- Closes the bottom of a hollow car wash leg and carries a lamp below it.
- Datum: inside face of the leg's inner sheet, at mid-depth y = 0 and foot level z = 0.
- The leg is 897.6 deep inside, with corners of radius 5. Along its open side, lips cover the last 30 at each end.
- A removable cover is held by M5 screws at y = ±150, z = 14; their nuts seat 61.8 from the datum.
- Below, two plastic lamp caps seat flat, each with an M5 screw from underneath at x = 31.3, y = ±396.5, and leads 16 to each side of it.
- Above, a connector block has two tapping screws 4.2, 66 apart, centred at y = 250 in one leg and −250 in the other.
- Water collects here and must run out.
- 120 a year, the same piece for both legs.

A channel does all of this: its web is the floor, one flange is spot welded to the inner sheet, and the other holds the cover. It is folded from 1.5 mm 304, since this is the wettest spot in the leg, and powder coated with it.

The channel is 61.8 wide, with flanges 25 high, and 885 long, so its ends clear the leg's rounded corners. Notches at the outer corners let the lips pass.

The outer flange has two 7 mm holes for M5 rivet nuts. In the web, 7 mm holes take weld nuts for the caps' screws. The lead holes are 18, so the leads rest on the plastic caps and not on a steel edge. Pilot holes of 3.3 for the connector are on both sides of the middle, which makes one piece fit either leg. Five 8 mm drains are spread at 170 pitch.

The model, in FreeCAD:

```python
"""Foot rib."""

import FreeCAD as App
import Part
from FreeCAD import Vector

SIDES = (-1, 1)  # left and right, or front and rear
X, Y, Z = Vector(1, 0, 0), Vector(0, 1, 0), Vector(0, 0, 1)
TAPPING_PILOT = 3.3
RIVET_NUT_HOLE = {5: 7, 6: 9}
RIVET_NUT_HEAD = 1
WELD_NUT_HOLE = 7
ARCH_DEPTH = 900
DRAIN = 8
LEG_T = 65
SKIN_T = 1.2
LEG_COVER_T = 1
RIB_T = 1.5
RIB_R = 2.5
RIB_L = ARCH_DEPTH - 15
RIB_FLANGE = 25
LIP_W = 30
RIB_SCREW_Y, RIB_SCREW = (-150, 150), 14
LAMP_L = 740
LAMP_SOCKET = 16
CAP_SCREW = 42
CAP_LEAD_PITCH = 32
CAP_LEAD_HOLE = 12
SPLITTER_Y = 250
SPLITTER_PITCH = 66


def folded(points, thickness, radius, width):
    """A sheet with parallel bends, from its outer line of corners in XZ, thickness and inside radius."""
    (x0, top), (_, bottom), (x1, _), _ = points
    t = thickness
    section = [(x0, top), (x0, bottom), (x1, bottom), (x1, top),
               (x1 - t, top), (x1 - t, bottom + t), (x0 + t, bottom + t), (x0 + t, top)]
    corners = [Vector(x, -width / 2, z) for x, z in section]
    sheet = Part.Face(Part.makePolygon(corners + corners[:1])).extrude(Y * width)

    def bends(z):
        return [e for e in sheet.Edges
                if abs(e.BoundBox.YLength - width) < 0.01 and abs(e.CenterOfMass.z - z) < 0.01]

    sheet = sheet.makeFillet(radius + t, bends(bottom))
    # only the two inner corners lie at this height
    inner = [e for e in bends(bottom + t)
             if min(abs(e.CenterOfMass.x - x0 - t), abs(e.CenterOfMass.x - x1 + t)) < 0.01]
    return sheet.makeFillet(radius, inner)


def rod(point, way, diameter, length):
    """A cylinder from a point along a direction: a boss, or what a drill takes out."""
    return Part.makeCylinder(diameter / 2, length, point, way)


LIP_OFF = LEG_COVER_T + RIVET_NUT_HEAD
LIP_X = LEG_T - LIP_OFF
RIB_FOLD = ([(SKIN_T, RIB_FLANGE), (SKIN_T, 0), (LIP_X, 0), (LIP_X, RIB_FLANGE)], RIB_T, RIB_R)
RIB_SCREWS = [(Vector(LEG_T, y, RIB_SCREW), X) for y in RIB_SCREW_Y]
LAMP_CAP_Y = LAMP_L / 2 + 0.5 - LAMP_SOCKET
LAMP_SCREW_Y = LAMP_CAP_Y + CAP_SCREW


def rib_channel():
    part = folded(*RIB_FOLD, RIB_L)
    cuts = [rod(point, -way, RIVET_NUT_HOLE[5], 5) for point, way in RIB_SCREWS]
    # notches for the leg's lips
    notch_x, notch_y = 6 * RIB_T, 2 * LIP_W + 12
    for s in SIDES:
        corner = Vector(LIP_X - notch_x / 2, s * ARCH_DEPTH / 2 - notch_y / 2, -1)
        cuts.append(Part.makeBox(notch_x, notch_y, RIB_FLANGE + 2, corner))
    return part.cut(cuts)


def make_foot_rib():
    """Closes and drains the leg, and carries its lamp and connector block (the splitter).
    Here x = 0 is the outer face of the leg's inner sheet, so the datum lies at x = 1.2; y and z are the brief's."""
    holes = []  # y and diameter
    for s in SIDES:
        holes.append((s * LAMP_SCREW_Y, WELD_NUT_HOLE))
        for k in SIDES:
            # wider than the plastic cap's, which keeps the leads off the steel
            holes.append((s * LAMP_SCREW_Y + k * CAP_LEAD_PITCH / 2, CAP_LEAD_HOLE + 6))
            holes.append((s * SPLITTER_Y + k * SPLITTER_PITCH / 2, TAPPING_PILOT))
    holes += [(k * 170, DRAIN) for k in range(-2, 3)]
    drills = [rod(Vector(LEG_T / 2, y, -1), Z, diameter, RIB_T + 2) for y, diameter in holes]
    return rib_channel().cut(drills).removeSplitter()


result = make_foot_rib()
Part.show(result)
```
